Where the right aileron's servo sits, a drone's 1.2 mm wing skin has a 66 x 66 mm window, and the wing needs a frame inside to carry the removable cover. Measure x forward from the hinge line and sideways from the plane of the servo's arm. The window's middle is at x 90, 19 mm inboard. The servo, 54.5 over its ears, goes in and out with the cover and needs 57.7 x 49.3 clear. Four 2.9 mm tapping screws hold the cover at ±22.9 and ±28.7 from the middle. A wooden hinge spar ends at x 13. The skins stand about 33 mm apart at the servo and 16 at that spar. A lead arrives from inboard. At stall the linkage pulls with 110 N. Sixty right-hand ones a year.

The 110 N pull runs between servo and hinge, so the frame should join the cover's screws to the hinge spar and not leave the load in a 1.2 mm skin.

Two webs, 2.4 thick, do that. They run from the spar past both sides of the opening, and they fill the full height, so both skins are bonded to them. A flange 2.5 thick and about 76 x 75 outside lies on the lower skin round the window and gives the cover a ledge.

The faces are curved and tapered, and only 60 a year are needed, so it is printed in PA12. Four 7.5 mm bosses with 2.3 mm pilot holes take the tapping screws. Slots 26 x 9 through the webs pass the lead, at the servo and again near the spar. Wing taper makes this a right-hand piece.

The part in CadQuery (millimetres):

```python
"""Aileron servo bay right."""

import math
import cadquery as cq

WING_WALL = 1.2
BOND = 0.15  # epoxy line between a shell and what it closes on
SIDES = (-1, 1)  # right, left
ROOT_Y = 675
TIP_Y = 1885
WING_LE, ROOT_TE, TIP_TE = 127, -261, -101
OUTER = dict(rows=((ROOT_Y, WING_LE, ROOT_TE), (TIP_Y, WING_LE, TIP_TE)), k=(0.185, 0.075), wall=WING_WALL)
LIP = 0.3  # height of the inside at the trailing edge
FLAP_CHORD = 47
HINGE_GAP = 1.0
HINGE_SPAR_W = 12
AILERON_Y = 1480
WING_SERVO = dict(length=40.4, ears=54.5, down=26.7, axis=10.1, top=16.6)
PUSHROD = 100
ARM_T = 3
HATCH_LAP = (4, 8)
FLANGE_W = 5
FLANGE_T = 2.5
WEB_T = 2.4
BOSS_D = 7.5
TAPPING_PILOT = 2.3
AILERON = dict(panel=OUTER, at=AILERON_Y, servo=WING_SERVO, servo_z=3.7, sweep=math.atan2(TIP_TE - ROOT_TE, TIP_Y - ROOT_Y))


def foil(u):
    """Height of the aerofoil at u of its chord, 0.5 at most: a NACA nose, a parabola and a straight wedge."""
    if u < 0.3:
        return 5 * (0.2969 * math.sqrt(u) - 0.126 * u - 0.3516 * u**2 + 0.2843 * u**3 - 0.1036 * u**4)
    return 0.5 - (u - 0.3) ** 2 / 0.8 if u < 0.7 else 1 - u


def edges_at(panel, y):
    (y0, *a), (y1, *b) = panel["rows"]
    return [p + (q - p) * (y - y0) / (y1 - y0) for p, q in zip(a, b)]


def height(panel, x, y, side):
    """z of the inside of the upper (1) or lower (-1) skin."""
    le, te = edges_at(panel, y)
    u = (le - x) / (le - te)
    return side * (panel["k"][side < 0] * (le - te) * foil(u) + LIP * math.sqrt(u))


def wedge(flap, x, side, grow):
    """z of a skin's face at x before a hinge, from the chord plane."""
    k = flap["panel"]["k"][side < 0] / math.cos(flap["sweep"])
    return side * (k * (FLAP_CHORD + x) + 0.9 * LIP + grow * math.hypot(1, k))


def hinge_z(flap):
    return sum(wedge(flap, 0, side, 0) for side in SIDES) / 2


def hinge_place(flap):
    """A control surface's origin in its panel."""
    x = edges_at(flap["panel"], flap["at"])[1] + FLAP_CHORD / math.cos(flap["sweep"])
    return cq.Location((x, flap["at"], hinge_z(flap)), (0, 0, 1), -math.degrees(flap["sweep"]))


def servo_middle(servo):
    return servo["axis"] - servo["length"] / 2


def frame_y(servo):
    """The face on which the servo's ears lie, along the hinge."""
    return ARM_T / 2 - servo["top"]


def servo_opening(flap):
    """Middle (x, y) and half sizes of the opening that a servo on its hatch goes through."""
    servo = flap["servo"]
    y0, y1 = frame_y(servo) - servo["down"] - 2, ARM_T / 2 + 4
    return PUSHROD + servo_middle(servo), (y0 + y1) / 2, servo["ears"] / 2 + 1.6, (y1 - y0) / 2


def hatch_block(flap, lap=(0, 0), grow=0):
    """The hatch's rounded outline, as a block through both skins."""
    x, y, a, b = servo_opening(flap)
    return (
        cq.Workplane("XY")
        .box(2 * (a + lap[0] + grow), 2 * (b + lap[1] + grow), 80)
        .edges("|Z")
        .fillet(3 + grow)
        .translate((x, y, 0))
    )


def skin_z(flap, x, y, side, grow):
    """z of the face that lies grow outside the inside of a skin, about the hinge."""
    place = hinge_place(flap)
    z = lambda at: height(flap["panel"], *(place * cq.Location((at, y, 0))).toTuple()[0][:2], side)
    return z(x) + side * grow * math.hypot(1, (z(x + 0.1) - z(x)) / 0.1) - hinge_z(flap)


def layer(flap, low, top):
    """What lies between two such faces (side, grow), from the hinge spar to past the servo."""
    x, y, a, b = servo_opening(flap)
    xs, wires = [HINGE_SPAR_W + (x + a) * n / 16 for n in range(17)], []
    for end in (y - b - 16, y + b + 16):
        lower, upper = [[cq.Vector(at, end, skin_z(flap, at, end, *face)) for at in xs] for face in (low, top)]
        parameters = list(range(len(xs)))
        wires.append(
            cq.Wire.assembleEdges(
                [
                    cq.Edge.makeSpline(lower, parameters=parameters),
                    cq.Edge.makeLine(lower[-1], upper[-1]),
                    cq.Edge.makeSpline(upper, parameters=parameters),
                    cq.Edge.makeLine(lower[0], upper[0]),
                ]
            )
        )
    return cq.Workplane(obj=cq.Solid.makeLoft(wires, True))


def hatch_screws(flap):
    """Flat seats (x, y, z) just proud of the skin."""
    x, y, a, b = servo_opening(flap)
    spots = [(x + i * (a - 6), y + j * (b + HATCH_LAP[1] / 2)) for i in SIDES for j in SIDES]
    return [(*spot, round(skin_z(flap, *spot, -1, flap["panel"]["wall"]) - 0.6, 1)) for spot in spots]


def servo_bay(flap):
    """A flange inside the skin, with four bosses, and two webs that join both skins and the hinge spar."""
    x, y, a, b = servo_opening(flap)
    start, webs = HINGE_GAP + HINGE_SPAR_W + 0.1, [y + s * (b + HATCH_LAP[1]) for s in SIDES]
    screws = hatch_screws(flap)
    walls = (
        cq.Workplane("XY")
        .pushPoints([((start + x + a) / 2, web) for web in webs])
        .rect(x + a - start, WEB_T)
        .extrude(40, both=True)
        .pushPoints([spot[:2] for spot in screws])
        .circle(BOSS_D / 2)
        .extrude(40, both=True)
    )
    whole = hatch_block(flap, HATCH_LAP, FLANGE_W).union(walls).cut(hatch_block(flap))
    above_flange = hatch_block(flap, HATCH_LAP, FLANGE_W + 1).cut(walls)
    # ways for the lead
    lead_ways = (
        cq.Workplane("XZ")
        .pushPoints([(x, flap["servo_z"]), (LEAD_WAY_X, flap["servo_z"] / 2)])
        .slot2D(26, 9)
        .extrude(70, both=True)
    )
    bay_frame = (
        whole.intersect(layer(flap, (-1, -BOND), (1, -BOND)))
        .cut(above_flange.intersect(layer(flap, (-1, -BOND - FLANGE_T), (1, 3))))
        .cut(lead_ways)
    )
    for spot in screws:
        bay_frame = bay_frame.cut(cq.Workplane("XY", origin=spot).circle(TAPPING_PILOT / 2).extrude(13))
    return bay_frame


LEAD_WAY_X = 37
shape = servo_bay(AILERON)

result = shape.mirror("XZ")
```
